Stainless water pipes of 88.9 mm diameter run level across the platform of a firefighting robot, their centre 87 mm above it. The platform is 8 mm steel plate that can be drilled and tapped. At four places a support must tie pipe to platform, 160 a year. The worst-placed two share the 5 kN drag of a fire hose, which acts along the pipe. The pipework is welded up first and has to come out as a unit for repair, and water will lie around the feet.

With 2.5 kN along the pipe on each support, the upright is bent about its foot. Made 184 mm wide from 8 mm plate, it sees 2,500 × 79 / (184 × 8² / 6) = 101 MPa, which 304 stands.

Upright and foot are one laser-cut blank with a single fold of 12 mm inside radius, so there is no weld at the corner that works hardest. Stainless steel is chosen because the upright is welded to the pipe.

The top edge ends 14 mm below the pipe's centre. The cut-out therefore holds the pipe over about 143° and can be offered up from below after the pipework is joined. Two 9 mm holes in the foot, 156 mm apart, take M8 bolts outside the pipe's width, where a spanner reaches them from above. Undoing them frees the pipework.

The part in FreeCAD (millimetres):

```python
"""Pipe support."""

import math

import FreeCAD as App
import Part
from FreeCAD import Vector

FLOOR_Z, FLOOR_T = 600, 8
FLOOR_TOP = FLOOR_Z + FLOOR_T
INLET_Z = 695
PIPE_D = 88.9
CLEARANCE = {4: 4.5, 5: 5.5, 6: 6.6, 8: 9, 10: 11, 12: 13.5, 16: 17.5, 20: 22}


def folded(foot, top, t, radius, y):
    """The section of a bent sheet: its outside runs from (foot, 0) along the floor and up to (t, top)."""
    centre = Vector(-radius, y, t + radius)
    diagonal = Vector(math.sqrt(0.5), 0, -math.sqrt(0.5))
    outer, inner = radius + t, radius

    a = Vector(foot, y, 0)
    b = centre + Vector(0, 0, -outer)
    c = centre + Vector(outer, 0, 0)
    d = Vector(t, y, top)
    e = Vector(0, y, top)
    f = centre + Vector(inner, 0, 0)
    g = centre + Vector(0, 0, -inner)
    h = Vector(foot, y, t)

    edges = [
        Part.LineSegment(a, b).toShape(),
        Part.Arc(b, centre + diagonal * outer, c).toShape(),
        Part.LineSegment(c, d).toShape(),
        Part.LineSegment(d, e).toShape(),
        Part.LineSegment(e, f).toShape(),
        Part.Arc(f, centre + diagonal * inner, g).toShape(),
        Part.LineSegment(g, h).toShape(),
        Part.LineSegment(h, a).toShape(),
    ]
    return Part.Face(Part.Wire(edges))


def round_bar(d, start, end):
    way = Vector(*end) - Vector(*start)
    return Part.makeCylinder(d / 2, way.Length, Vector(*start), way)


SUPPORT_BOLTS = [(-36, -78), (-36, 78)]

high = INLET_Z - FLOOR_TOP
part = folded(-52, high - 14, FLOOR_T, 12, -92).extrude(Vector(0, 2 * 92, 0))
part = part.cut(round_bar(PIPE_D + 0.4, (-1, 0, high), (FLOOR_T + 1, 0, high)))
for x, y in SUPPORT_BOLTS:
    part = part.cut(round_bar(CLEARANCE[8], (x, y, 0), (x, y, FLOOR_T)))

result = part
Part.show(result)
```
